Between a flat closing spring and a live ceramic disc we need a small piece that passes on the spring's force and keeps the two apart electrically.

Take the disc's upper face as zero. It carries 100 V. The spring is earthed. Unloaded, its underside lies at 1.0 mm, and its hub is 6 mm across and 0.2 mm thick with a 2.0 mm hole in the middle. The spring's rate is 0.46 N/mm, and the disc should feel between 0.15 and 0.25 N at its centre. Above the hub, nothing else comes lower than 3.5 mm.

The disc's centre rises 0.06 mm in use. The gas is dry nitrogen, argon, helium, hydrogen or oxygen, at up to 3.45 bar and 10 to 60 °C. Quantity: 300 a year.

The height sets the force. At 1.4 mm the body lifts the hub 0.4 mm, and 0.4 × 0.46 = 0.18 N, inside the range.

The button is turned from PCTFE rod. PCTFE insulates, turns cleanly and is usual in oxygen valves. Acrylic is stiffer at 60 °C, but it burns readily in oxygen, so it would miss the brief there. The stiffness isn't needed: 0.18 N on the 2.4 mm foot is only 0.04 MPa. The body is 4 mm across, so a 1 mm ring of it bears under the hub round the hole. A 0.8 mm chamfer narrows the foot to 2.4 mm, which puts the force near the disc's centre.

A pip of 1.75 mm stands in the 2.0 mm hole and keeps the button from wandering. It is 0.8 mm long, so 0.6 mm shows above the spring and the hub can't slip off. The top is at 2.2 mm, clear of the 3.5 mm limit.

The part in build123d (millimetres):

```python
"""Preload button, of PCTFE to suit oxygen. It insulates the spring from the disc's live face"""

from build123d import *

SHOULDER_Z = 14
WAVE_H = 1.6
SUPPORT_H = 4.2
SKIRT_H = 1
LEDGE_H = 2.8
DISC_T = 0.4
BUTTON_D = 4
BUTTON_FOOT = 2.4
PIP_D = 1.75
PIP_H = 0.8
PRELOAD = 0.4  # how far the button lifts the flat spring's hub
SUPPORT_Z = SHOULDER_Z + WAVE_H - SKIRT_H
LEDGE_Z = SUPPORT_Z + LEDGE_H
SUPPORT_TOP = SUPPORT_Z + SUPPORT_H
DISC_TOP = LEDGE_Z + DISC_T
BUTTON_H = SUPPORT_TOP - DISC_TOP + PRELOAD
UP = (Align.CENTER, Align.CENTER, Align.MIN)


def rod(d, start, end, low=0, high=0):
    """A round length on the z axis, chamfered at its low and high end."""
    with BuildPart() as solid:
        with Locations((0, 0, start)):
            Cylinder(d / 2, end - start, align=UP)
        for index, size in ((0, low), (-1, high)):
            if size:
                chamfer(solid.faces().sort_by(Axis.Z)[index].edges(), size)
    return solid.part


with BuildPart() as button:
    add(rod(BUTTON_D, 0, BUTTON_H, (BUTTON_D - BUTTON_FOOT) / 2))
    add(rod(PIP_D, BUTTON_H, BUTTON_H + PIP_H))

result = button.part
```
